Cover the gear train beside a small drone's tilting camera, and stop the camera at the ends of its travel. Datum: the tilt axis at the aircraft's middle, x outward, y aft, z up.

The carrier's side plate has its outer face at x = 10.6 and is 0.9 mm thick. Its edge has a radius of 5.25 mm round the tilt axis and 5.75 mm round the servo's axis at y 18.1, z 2.8, with an arm between. It takes a 1.4 mm screw at y 26.3, z 6.5, in an ear of 2.1 mm radius. Over the servo's axis a tower 5.6 mm wide, with the same outer face, rises from its edge.

Gears fill x = 10.7 to 12.1. Beyond them stand the idler's 3 mm pin at y 8.8, z 0.5, to x = 12.5; the spring's leg, which runs back from the tilt axis under that pin, to 12.35; the servo gear's 5 mm hub and screw, to 13.2; and a spring and hub on the tilt axis, to 13.5. A lug on the tilt gear, 3.05 to 3.85 mm from the axis and 40 degrees wide, reaches x = 13.05 and points forward when level. Stop it 95 degrees either way, against 17 mN m.

From 8 mm aft, the hull leaves 13.4 mm from the middle. 100,000 a year.

The hull leaves 13.4 mm but the servo's screw already reaches 13.2, so the cover cannot have the same depth everywhere. I make it a cup with 0.9 mm walls whose arm ends at x = 13.2. A groove 5 mm wide, from the tilt axis to the idler's pin, clears the pin by 0.05 mm and the spring's leg by 0.2 mm, and thins the arm's wall there to 0.65 mm. A 5.8 mm hole lets the servo gear's hub and screw lie in the wall's own thickness. Round the tilt axis, ahead of the hull, a disc of 6.25 mm radius rises to x = 14.6 and makes room for the spring and lug.

The cup's rim reaches over the plate's edge with 0.1 mm of play, so the plate locates it and one screw through an ear at the back is enough.

Two ribs inside the disc stop the lug. With the lug's half width of 20 degrees, their faces stand 115 degrees from straight ahead. At 17 mN m and a radius of 3.45 mm they take 4.9 N. I mould it in nylon, which withstands repeated knocks from the lug.

The part in CadQuery (millimetres):

```python
"""Cheek right, the gears' cover. The tilt axis, which is the brief's datum, lies at y = -46.5, z = 13.8 here."""

import math
import cadquery as cq


def polar(radius, angle, about=(0, 0)):
    return about[0] + radius * math.cos(math.radians(angle)), about[1] + radius * math.sin(math.radians(angle))


WALL = 1.0
GAP = 0.1
SIDES = (1, -1)
SMALL_CLEAR = 1.6
PIVOT = (-46.5, 13.8)
CHEEK_X0, CHEEK_X1, DISC_X1, DISC_R, DISC_EDGE_R, DISC_RIM_R, THIN = 9.7, 13.2, 14.6, 6.25, 2.8, 0.45, 0.9
PLATE_X = CHEEK_X0 + THIN
ARM_OUTLINE = ((-46.5, 8.1), (-37, 8.35), (-31, 10), (-31, 20.5), (-46.5, 19.6))
GEAR_MODULE = 0.4
PIVOT_TEETH, IDLER_TEETH, SERVO_TEETH, IDLER_RISE, SERVO_RISE, IDLER_PIN = 22, 22, 26, 3, 14, 3
IDLER = polar(GEAR_MODULE * (PIVOT_TEETH + IDLER_TEETH) / 2, IDLER_RISE, PIVOT)
SERVO = polar(GEAR_MODULE * (IDLER_TEETH + SERVO_TEETH) / 2, SERVO_RISE, IDLER)
TILT_STOP = 95
LUG_RS = (3.05, 3.85)
LUG_HALF = 20
IDLER_PIN_X = 12.5
GEAR_CASE_R, CHEEK_SCREW, EAR_R = 6.75, (-20.2, 20.3), 2.1
HORN_D = 5


def block(xs, ys, zs):
    (x0, x1), (y0, y1), (z0, z1) = sorted(xs), sorted(ys), sorted(zs)
    return cq.Workplane("XY", origin=(x0, y0, z0)).box(x1 - x0, y1 - y0, z1 - z0, centered=False)


def across(outline, x0, x1):
    """A side outline of (y, z) corners, drawn out along x."""
    return cq.Workplane("YZ", origin=(x0, 0, 0)).polyline(outline).close().extrude(x1 - x0)


def pin(at, x0, x1, d):
    """A cylinder along x through the point (y, z)."""
    return cq.Workplane("ZY", origin=(x1, *at)).circle(d / 2).extrude(x1 - x0)


def turned(outline, at):
    """A solid of revolution from (r, x) corners, about the line along x through the point (y, z)."""
    return (
        cq.Workplane("XZ", origin=(0, *at))
        .polyline([(x, -r) for r, x in outline])
        .close()
        .revolve(360, (0, 0, 0), (1, 0, 0))
    )


def cheek_room(inset, x0, x1):
    """The gear case from the side: the round cheek, its arm, and the case of the servo's gear."""
    return (
        across(ARM_OUTLINE, x0, x1)
        .union(pin(PIVOT, x0, x1, 2 * DISC_R))
        .union(pin(SERVO, x0, x1, 2 * GEAR_CASE_R))
        .faces(">X")
        .wires()
        .toPending()
        .offset2D(-inset)
        .extrude(x0 - x1, combine=False)
    )


def ear(x0, x1, grow=0.0):
    width = 2 * (EAR_R + grow)
    return (
        cq.Workplane("YZ", origin=(x0, CHEEK_SCREW[0] - 2, CHEEK_SCREW[1]))
        .slot2D(4 + width, width)
        .extrude(x1 - x0)
    )


def cheek_hollow(grow=0.0):
    """The room in the disc for the spring and the lug."""
    inner, roof = CHEEK_X1 - THIN, DISC_X1 - THIN + grow
    section = [(0, inner - 1), (5.1 + grow, inner - 1), (5.1 + grow, inner + grow), (4.6 + grow, roof - 0.55), (3.8 + grow / 2, roof), (0, roof)]
    return turned(section, PIVOT)


inner = CHEEK_X1 - THIN
arm = (
    across(ARM_OUTLINE, CHEEK_X0, CHEEK_X1)
    .faces(">X")
    .edges("not |Z")
    .fillet(0.8)
    .union(turned([(0, CHEEK_X0), (GEAR_CASE_R, CHEEK_X0), (GEAR_CASE_R, CHEEK_X1 - 0.6), (GEAR_CASE_R - 0.4, CHEEK_X1), (0, CHEEK_X1)], SERVO))
)
disc = (
    pin(PIVOT, CHEEK_X0, DISC_X1, 2 * DISC_R)
    .faces(">X")
    .edges()
    .fillet(DISC_EDGE_R)
    .faces("<X")
    .edges()
    .fillet(DISC_RIM_R)
)
cup = (
    arm.union(disc)
    .union(ear(PLATE_X, PLATE_X + WALL))
    .cut(cheek_room(THIN, 5, inner))
    .cut(ear(5, PLATE_X, GAP))
    .cut(pin(CHEEK_SCREW, 5, 20, SMALL_CLEAR))
    .cut(cheek_hollow())
)

# Room for the spring's leg, the idler's pin and the servo gear's screw
leg_room = (
    cq.Workplane("YZ", origin=(inner, (PIVOT[0] + IDLER[0]) / 2, (PIVOT[1] + IDLER[1]) / 2))
    .slot2D(math.dist(PIVOT, IDLER) + IDLER_PIN + 2, IDLER_PIN + 2, IDLER_RISE)
    .extrude(IDLER_PIN_X + 0.05 - inner)
)
cup = cup.cut(leg_room).cut(pin(SERVO, 5, 20, HORN_D + 0.8))

# The ribs that stop the pivot gear's lug
for s in SIDES:
    stop = (
        block((inner, DISC_X1), (LUG_RS[0] + 0.15, DISC_R), (0, -s * 0.8))
        .intersect(disc.translate((-0.4, -PIVOT[0], -PIVOT[1])))
        .rotate((0, 0, 0), (1, 0, 0), s * (180 - LUG_HALF - TILT_STOP))
        .translate((0, *PIVOT))
        .intersect(cheek_hollow(0.3))
    )
    cup = cup.union(stop)

# The notch in the rim for the plate's tower
cup = cup.cut(block((5, PLATE_X + 0.05), (SERVO[0] - 2.9, SERVO[0] + 2.9), (SERVO[1], 40)))

result = cup
```
